The lower skin of a cargo drone keeps rain off its frame; 24 a year. The datum is the craft's centre at the level of the arms' axes. Six arms leave at 0°, 53°, 127°, 180°, 240° and 300°, the tail being at 90°. They are held by clamps 72 mm wide and 70 mm high, out to a radius of 370 mm, whose screws must stay in reach from below; those of the inner clamps lie 266 mm out, 30 mm either side of each arm. A dome with a soft seal, 762 mm across, closes the top 40 mm up. The floor is screwed under eight posts that end 179.6 mm down: six on a radius of 268 mm, at 20°, 75°, 105°, 160°, 200° and 340°, two at 36 mm either side of the nose line, 266 mm forward. A ring with a 400 mm bore lies under it, through which batteries come out. Four sprung legs, with blocks of 42 x 39 mm, pass 287 mm sideways and 176 mm fore and aft, 95 mm down, and mustn't touch it. On their way down they spread by 15° sideways and 20° fore and aft. A channel 18 mm wide ties the front pair together, and another the rear pair; both run through the skin, 191 mm fore and aft and 161 mm down, and mustn't touch it either. A 44 mm square camera looks out of the nose, 33 mm down. A glued fairing covers the nose, and two leads from its chin come in 26 mm either side, 133 mm down. A cheek round each front arm comes off to free the arm's screws. It has three M4 screws: two at 314° (226° on the left), 53 and 24 mm down, and one at 293° (247°), 2 mm up. Its sensor's lead comes in 229 mm sideways, 56 mm down. Foam boots fill the gaps round the arms.

At 24 a year, a skin nearly 0.8 m wide is a job for vacuum forming: one open tool, then routing. ASA stands sun and rain. The wall is 1.4 mm, since the frame carries the flight and landing loads.

The bowl is part of an ellipsoid that is still widening at its rim, so it leaves the tool freely; even there the wall has about 4° of draft. A bead 1.2 mm high stiffens each flank. The wall leans 25° at that level and the bead's side 24°, so it doesn't lock in the tool.

Notches 78 mm wide run from the rim to 53 mm below the arms' axes. The shell can thus be lifted on from below with the arms in place, and the outer clamps' screws still come out. Holes of 7 mm in the floor pass a driver to the inner ones. The rear legs' tie lies across the way to two of these, one at each rear arm, so it must be unbolted and pushed aside first. The floor has a 500 mm opening for the batteries, and four rounded openings leave the legs free to flex.

The model, in FreeCAD:

```python
"""Body shell. z = 0 lies 795 mm under the arms' axes; z points up, and y to the tail."""

import FreeCAD as App
import Part
from FreeCAD import Vector
from math import asin, cos, radians, sin, sqrt

CLEAR = {3: 3.4, 4: 4.5, 5: 5.5, 6: 6.6, 8: 9.0}
SIDE_REACH, LONG_REACH = 810, 1030
NEAR_FOLD, FAR_FOLD = 525, 745
FRONT_AZ, REAR_AZ = -60, 53
ARMS = [
    ("front right", FRONT_AZ, LONG_REACH, NEAR_FOLD, -1, -20),
    ("right", 0, SIDE_REACH, NEAR_FOLD, -1, 12),
    ("rear right", REAR_AZ, LONG_REACH, FAR_FOLD, 1, 0),
    ("rear left", 180 - REAR_AZ, LONG_REACH, FAR_FOLD, -1, 0),
    ("left", 180, SIDE_REACH, NEAR_FOLD, 1, -12),
    ("front left", 180 - FRONT_AZ, LONG_REACH, NEAR_FOLD, 1, 20),
]
CLAMP_RADII, CLAMP_SCREW_X = (266, 366), ((30,), (20.5, 30))  # the inner and the outer clamp, and their screws into each plate
DRIVER_WAY_D = 7
BELLY_POST_R, BELLY_POST_AZ = 268, (20, 75, 105, 160, 200, 340)
SHELL = (382, 371, 860)
SHELL_WALL, BELLY_Z, BELLY_FILLET, FLANGE_R, SHELL_TOP = 1.4, 614, 10, 250, 832
NOTCH_W = 78
NOTCH_LOW = 742
NOSE_NOTCH_W, NOSE_NOTCH_LOW = 56, 735
CHINE_Z, CHINE_AZ, CHINE_TAPER = 708, 52, (4.5, 40)
LEG_WAY, LEG_WAY_R = [(208, 184), (220, 210), (258, 211), (307, 186), (315, 151), (272, 146), (244, 176)], 10
CREASE_R = 14
CREASE_H = 1.2
STAY_AZ = (-46, -134)
CHIN_Z = 662
CHIN_EYE_X = 26
CHEEK_X = 229
CHEEK_Z = 739
CHEEK_SCREW_Z = (742, 771)
CHEEK_BOLT_AZ = 7.1
CHEEK_BOLT_Z = 797
TILT_MOUNTS = [(x, y) for x in (-36, 36) for y in (-266, -218)]
UP = Vector(0, 0, 1)
SIDES = (1, -1)


def at(point, way=UP):
    """A place whose z points the given way."""
    return App.Placement(Vector(*point), App.Rotation(UP, Vector(*way)))


def turn(azimuth):
    """A turn about the z axis."""
    return App.Placement(Vector(0, 0, 0), App.Rotation(UP, azimuth))


def polar(r, azimuth):
    return r * cos(radians(azimuth)), r * sin(radians(azimuth))


def holes(places, d, depth):
    """The cylinders that cut a hole down from each place."""
    return [Part.makeCylinder(d / 2, depth, Vector(0, 0, -depth)).transformed(p.toMatrix()) for p in places]


CORNERS = [(x, y) for y in (-1, 1) for x in SIDES]
AZIMUTHS = [arm[1] for arm in ARMS]
INNER_SCREWS = [tuple(turn(a).multVec(Vector(CLAMP_RADII[0], s * y, 0)))[:2] for a in AZIMUTHS for y in CLAMP_SCREW_X[0] for s in SIDES]
BELLY_POSTS = [polar(BELLY_POST_R, a) for a in BELLY_POST_AZ]
FRONT_MOUNTS = TILT_MOUNTS[::2]


def ellipse_r(form, z, out=0.0):
    radius, height, centre = form
    return (radius + out) * sqrt(1 - ((z - centre) / (height + out)) ** 2)


def spheroid(form, out, low, high):
    """The solid inside a skin that lies out from the form, between two levels."""
    radius, height, centre = form
    ellipse = Part.Ellipse(Vector(0, radius + out, centre), Vector(0, 0, centre + height + out), Vector(0, 0, centre))
    skin = ellipse.toShape(asin((low - centre) / (height + out)), asin((high - centre) / (height + out)))
    foot, head = Vector(0, ellipse_r(form, low, out), low), Vector(0, ellipse_r(form, high, out), high)
    profile = Part.Wire([
        Part.makeLine(Vector(0, 0, low), foot),
        skin,
        Part.makeLine(head, Vector(0, 0, high)),
        Part.makeLine(Vector(0, 0, high), Vector(0, 0, low)),
    ])
    return Part.Face(profile).revolve(Vector(0, 0, 0), UP, 360)


def on_form(form, point):
    """The place on a form's outside at this point, with z pointing out."""
    radius, height, centre = form
    return at(point, (point[0] / radius**2, point[1] / radius**2, (point[2] - centre) / height**2))


def on_shell(x, z):
    return on_form(SHELL, (x, -sqrt(ellipse_r(SHELL, z) ** 2 - x**2), z))


def chines(out):
    """A shallow bead along each flank, which dies away toward nose and tail; out moves its skin like the shell's."""
    spine, (less, length) = on_form(SHELL, (ellipse_r(SHELL, CHINE_Z), 0, CHINE_Z)) * at((0, 0, CREASE_H - CREASE_R)), CHINE_TAPER
    pieces = []
    for side in (0, 180):
        start, end = [
            turn(side + k * CHINE_AZ) * App.Placement(spine.Base, App.Rotation(Vector(-1, 0, 0), Vector(0, 0, k), Vector(0, k, 0), "ZXY"))
            for k in (-1, 1)
        ]
        disc = Part.Face(Part.Wire(Part.makeCircle(CREASE_R + out))).transformed(start.toMatrix())
        pieces.append(disc.revolve(Vector(0, 0, 0), UP, 2 * CHINE_AZ))
        for place in (start, end):
            pieces.append(Part.makeCone(CREASE_R + out, CREASE_R + out - less, length).transformed(place.toMatrix()))
    return pieces[0].multiFuse(pieces[1:]).removeSplitter()


def bowl(out, top):
    body = spheroid(SHELL, out, BELLY_Z - out, top)
    circles = [e for e in body.Edges if isinstance(e.Curve, Part.Circle)]
    belly_edge = min(circles, key=lambda e: e.CenterOfMass.z)
    body = body.makeFillet(BELLY_FILLET + out, [belly_edge])
    return body.fuse(chines(out)).removeSplitter()


def leg_way(x, y, low, height):
    """A prism with rounded corners, up from the low level."""
    points = [Vector(x * u, y * v, low) for u, v in LEG_WAY]
    prism = Part.Face(Part.makePolygon(points + points[:1])).extrude(Vector(0, 0, height))
    return prism.makeFillet(LEG_WAY_R, [e for e in prism.Edges if e.BoundBox.ZLength > height / 2])


SHELL_WAYS = [on_shell(s * x, z) for s in SIDES for x, z in ((CHIN_EYE_X, CHIN_Z), (CHEEK_X, CHEEK_Z))]
SHELL_WAY_D = 14
CHEEK_SCREWS = [[on_form(SHELL, (*polar(ellipse_r(SHELL, z), a), z)) for z in CHEEK_SCREW_Z] for a in STAY_AZ]
CHEEK_BOLTS = [on_form(SHELL, (*polar(ellipse_r(SHELL, CHEEK_BOLT_Z), a), CHEEK_BOLT_Z)) for a in (FRONT_AZ - CHEEK_BOLT_AZ, 180 - FRONT_AZ + CHEEK_BOLT_AZ)]
CHEEK_HOLES = [*CHEEK_SCREWS[0], *CHEEK_SCREWS[1], *CHEEK_BOLTS]

piece = bowl(0, SHELL_TOP).cut(bowl(-SHELL_WALL, SHELL_TOP + 5))
piece = piece.cut(holes([at((0, 0, BELLY_Z + 5))], 2 * FLANGE_R, 10))

notch = Part.makeBox(80, NOTCH_W, 100, Vector(SHELL[0] - 40, -NOTCH_W / 2, NOTCH_LOW))
cuts = [notch.transformed(turn(a).toMatrix()) for a in AZIMUTHS]
cuts.append(Part.makeBox(NOSE_NOTCH_W, 80, 120, Vector(-NOSE_NOTCH_W / 2, -SHELL[0] - 40, NOSE_NOTCH_LOW)))
piece = piece.cut(cuts)

piece = piece.cut([leg_way(x, y, BELLY_Z - 1, 130) for x, y in CORNERS])
piece = piece.cut(holes([at((x, y, BELLY_Z + 5)) for x, y in BELLY_POSTS + FRONT_MOUNTS], 5, 10))
piece = piece.cut(holes([p * at((0, 0, 4)) for p in SHELL_WAYS], SHELL_WAY_D, 10))
piece = piece.cut(holes([p * at((0, 0, 4)) for p in CHEEK_HOLES], CLEAR[4], 10))
piece = piece.cut(holes([at((x, y, BELLY_Z + 8)) for x, y in INNER_SCREWS], DRIVER_WAY_D, 10))

result = piece.removeSplitter()
Part.show(result)
```
